Inside a plasma etcher, process gas must pass from a feedthrough in the rear wall to a showerhead under the roof. The showerhead comes out through the front door for cleaning, so the joint at the wall must simply plug together.

Datum: the gas inlet in the showerhead's lid, at the lid's underside.

- Lid: 304, 2 thick, with a 6.5 hole, pointing up. The joint there is never undone.
- Feedthrough: its axis runs front to back, 143 right of the datum and 54 above. Its face is 298.9 behind, its socket 6.6 across and 16 deep. An O-ring, 6 x 1.5, sits in the socket in an 8.7 bore.
- The rear wall's inner face is 250 behind. A straight port leads from there to the feedthrough.
- The showerhead slides back 70 into place.
- The roof is 117 above the datum.
- Gas: CF4, oxygen and argon, 55 sccm in total. Parts may reach 150 °C.
- 12 a year.

The socket and its O-ring suit standard 6.35 gas tube. With 1 mm of wall it bends and welds easily, and in the 8.7 bore it squeezes the 1.5 cord by about a fifth. I choose 316L, whose low carbon keeps the weld at the lid resistant to corrosion.

The tube rises from the lid, turns, slants across to the port and turns again to run straight back. Two bends of radius 15 are enough, because the middle length slants in all three directions.

The last straight must pass wall, port and socket: 298.9 + 14 - 250 = 63. I give it 70 after the bend, so the tube slides in without touching the port.

It ends 2 short of the socket's bottom. Heated by 130 K, it grows 313 x 0.000017 x 130 = 0.7 towards it.

The tip is tapered by 0.5 over 1.5, down to 5.35 across. That enters the O-ring's 6 mm bore and opens it gently, where a square end would cut it.

CAD program (CadQuery, mm):

```python
"""Shower tube."""

import cadquery as cq

REAR = cq.Location((0, 0, 0), (1, 0, 0), 90) * cq.Location((0, 0, 0), (0, 1, 0), 180)
KF_GAP = 3.9
CHAMBER_D = 500
WALL = 15
AXIS_X, FACE_Y, AXIS_Z = 662, 15, 1290
AXIS_Y = FACE_Y + CHAMBER_D / 2
CENTRE = cq.Location((AXIS_X, AXIS_Y, AXIS_Z))
REAR_WALL = CENTRE * REAR * cq.Location((0, 0, CHAMBER_D / 2))
PIPE_WALL = 1
STUB_OUT = 30


def port(wall, x, y, turn):
    return wall * cq.Location((x, y, WALL + STUB_OUT), (0, 0, 1), turn)


def mated(at):
    return at * cq.Location((0, 0, KF_GAP))


GAS_PORT = port(REAR_WALL, -208, 237, -90)
SHOWER_Z = 1467
SHOWER_T = 6
SHOWER = cq.Location((AXIS_X, AXIS_Y, SHOWER_Z))
GAS_TUBE, GAS_BEND, TUBE_SOCKET = 6.35, 15, (6.6, 16)
TUBE_LEAD_IN = (0.5, 1.5)
SHOWER_INLET = SHOWER * cq.Location((65, 0, SHOWER_T))
SHOWER_TUBE_END = cq.Vector(
    (SHOWER_INLET.inverse * mated(GAS_PORT) * cq.Location((0, 0, TUBE_SOCKET[1] - 2))).toTuple()[0]
)
SHOWER_TUBE_CORNERS = [
    cq.Vector(0, 0, 0),
    cq.Vector(0, 0, GAS_BEND + 3),
    SHOWER_TUBE_END - cq.Vector(0, 75, 0),
    SHOWER_TUBE_END,
]


def bent_tube(points, d, bore, radius):
    path = cq.Wire.makePolygon(points).fillet(radius)
    section = cq.Workplane(cq.Plane(origin=points[0], normal=points[1] - points[0])).circle(d / 2)
    if bore:
        section = section.circle(bore / 2)
    return section.sweep(path)


def make_gas_tube(corners):
    return bent_tube(corners, GAS_TUBE, GAS_TUBE - 2 * PIPE_WALL, GAS_BEND)


deep, long = TUBE_LEAD_IN
lead_in = (
    cq.Workplane("XY", origin=SHOWER_TUBE_END.toTuple())
    .polyline([
        (GAS_TUBE / 2 - deep, 0),
        (GAS_TUBE / 2 + deep, -2 * long),
        (GAS_TUBE / 2 + deep, 0),
    ])
    .close()
    .revolve(360, (0, 0, 0), (0, 1, 0))
)

result = make_gas_tube(SHOWER_TUBE_CORNERS).cut(lead_in)
```
